This part carries the pump and electronics above the battery in a drone's dry hull. Positions are (x forward, y to port) in mm.

- It rests on two flat metal lips, y = ±57 to ±77, x = 31 to 390, with M4 holes at (84 and 372, ±66).
- It leaves aft through a mouth 180 mm wide, and must end before x = 496.
- On top: pump, 2.4 kg, M5 at (145 and 275, 46); board, x = 318 to 398, M3 at (322.5 and 393.5, ±50.5); upright plate, M3 at (80, 187 and 294, -39); plug panel, M4 at (467, -15 and 45).
- Modules, M3: (420 and 448, -30), (416 and 434, 36), (436 and 454, -9), (436 and 454, 7).
- Below: a 40 mm fan at (80, 26), M3 at (96, 10) and (64, 42), blowing through.
- Battery leads rise from below, from x = 370.
- It must insulate. Shocks reach 5 g; 10 a year.

Everything here but the fan stands on one flat surface, so the part is a sheet. It lies under live boards and over the battery, which rules out bare metal. Acetal insulates and takes up little moisture. Laser cutting makes outline and holes in one step.

The pump decides the thickness. At 5 g it presses with 118 N on a span of 114 mm between the lips. Taken in the middle, over the pump's 176 mm length, that is 3.4 N m on a 4 mm sheet, or about 7 MPa, which is low for acetal.

The tray is 164 mm wide, so it passes the mouth with 8 mm a side, and 442 long. From x = 385 it tapers, to 116 mm at x = 412 and 108 at 484, because nothing further forward bears beyond y = 54. The battery leads come up through a rounded slot, 24 x 26 mm, between the board and the modules. The fan blows through a 37 mm hole. All screw holes are plain clearance holes, since threads in 4 mm of plastic would strip.

The part in build123d (millimetres):

```python
"""Equipment tray."""

from build123d import *

CLEAR = {3: 3.4, 4: 4.5, 5: 5.5, 6: 6.6, 10: 11}
TRAY_Z, TRAY_T = -26, 4
TRAY_TOP = TRAY_Z + TRAY_T
TRAY_HALF = [(52, 60), (72, 82), (385, 82), (412, 58), (484, 54), (494, 44)]
TRAY_SCREWS = [(x, y) for x in (84, 372) for y in (-66, 66)]
PACK_Y = 46
PACK_SCREWS_X = (145, 275)
FAN_X = 80
FAN_Y = 26
FAN_W = 40
FAN_PITCH = 32
PLATE_SCREWS = [(x, -39) for x in (80, 187, 294)]
BOARD_X = 358
BOARD_L = 80
BOARD_W = 110
BOARD_INSET = 4.5
MODULES = {  # x, y, length, width, height
    "Fuse holder": (434, -30, 40, 18, 12), "Contactor": (425, 36, 30, 30, 32), "Charge fuse": (445, -9, 30, 12, 12), "Charge diode": (445, 7, 30, 14, 12)}
PANEL_X = 471
PANEL_T = 8
PANEL_Y = -15
PANEL_Z = 7
PANEL_PITCH = 20
PANEL_ROWS = (("leak", "switch", "compass", "depth", "stop"), ("fin 1", "bay", "sonar", "fin 2"))
PANEL = {name: (PANEL_Y + PANEL_PITCH * k, PANEL_Z + PANEL_PITCH * n) for n, row in enumerate(PANEL_ROWS) for k, name in enumerate(row)}
FORE = (1, 0, 0)
PORT = (0, 1, 0)
UP = (0, 0, 1)
DOWN = (0, 0, -1)
CUT = Mode.SUBTRACT


def facing(x, y, z, way=UP):
    """A place on a face; way points out of the material."""
    return Plane((x, y, z), x_dir=PORT if way[0] else FORE, z_dir=way).location


def lifted(places, by):
    return [place * Pos(0, 0, by) for place in places]


def half_section(points):
    """The face that a turned piece is revolved from: (radius, z) round its outline."""
    return Face(Wire.make_polygon([(r, 0, z) for r, z in points]))


def sink(places, outline):
    """Cuts a stepped hole at each place: (radius, depth) from its mouth down."""
    tool = Solid.revolve(half_section([(0, -outline[0][1]), *((r, -depth) for r, depth in outline)] + [(0, -outline[-1][1])] * (outline[-1][0] > 0)), 360, Axis.Z)
    with Locations(*places):
        add(tool, rotation=(0, 0, 50), mode=CUT)


def holes(places, d, depth, above=0):
    sink(places, [(d / 2, -above), (d / 2, depth)])


def rounded(points):
    """A flat outline through (x, y) or (x, y, corner radius)."""
    face = Face(Wire.make_polygon([p[:2] for p in points]))
    face = face if face.normal_at().Z > 0 else -face
    for x, y, r in (p for p in points if len(p) > 2):
        face = face.fillet_2d(r, [face.vertices().sort_by_distance((x, y, 0))[0]])
    return face


def oblong(x0, x1, y0, y1, r):
    return rounded([(x0, y0, r), (x1, y0, r), (x1, y1, r), (x0, y1, r)])


FAN_FEET = [facing(FAN_X + s * FAN_PITCH / 2, FAN_Y - s * FAN_PITCH / 2, TRAY_Z) for s in (-1, 1)]
PANEL_FEET = [facing(PANEL_X - PANEL_T / 2, PANEL[name][0], TRAY_TOP, DOWN) for name in ("leak", "depth")]
PACK_FEET = [facing(x, PACK_Y, TRAY_TOP, DOWN) for x in PACK_SCREWS_X]
MODULE_FEET = {name: [facing(x + s * (length / 2 - 6), y, TRAY_TOP, DOWN) for s in (-1, 1)] for name, (x, y, length, _, _) in MODULES.items()}
BOARD_HOLES = [(s * (BOARD_L / 2 - BOARD_INSET), t * (BOARD_W / 2 - BOARD_INSET)) for s in (-1, 1) for t in (-1, 1)]
SPACERS = [facing(BOARD_X + x, y, TRAY_TOP) for x, y in BOARD_HOLES]
TRAY_SLOT, FAN_HOLE_D = (402, 426, -16, 10), FAN_W - 3


def tray_outline():
    return rounded([(x, y, 6) for x, y in TRAY_HALF] + [(x, -y, 6) for x, y in TRAY_HALF[::-1]])


with BuildPart() as tray:
    extrude(Plane.XY.offset(TRAY_Z) * (tray_outline() - oblong(*TRAY_SLOT, 5)), TRAY_T)
    holes([facing(x, y, TRAY_TOP) for x, y in TRAY_SCREWS], CLEAR[4], TRAY_T)
    holes(lifted(PACK_FEET, TRAY_T), CLEAR[5], TRAY_T)
    holes(lifted(PANEL_FEET, TRAY_T), CLEAR[4], TRAY_T)
    holes([facing(FAN_X, FAN_Y, TRAY_TOP)], FAN_HOLE_D, TRAY_T)
    holes([facing(x, y, TRAY_TOP) for x, y in PLATE_SCREWS] + SPACERS + lifted(sum(MODULE_FEET.values(), FAN_FEET), TRAY_T), CLEAR[3], TRAY_T)

result = tray.part
```
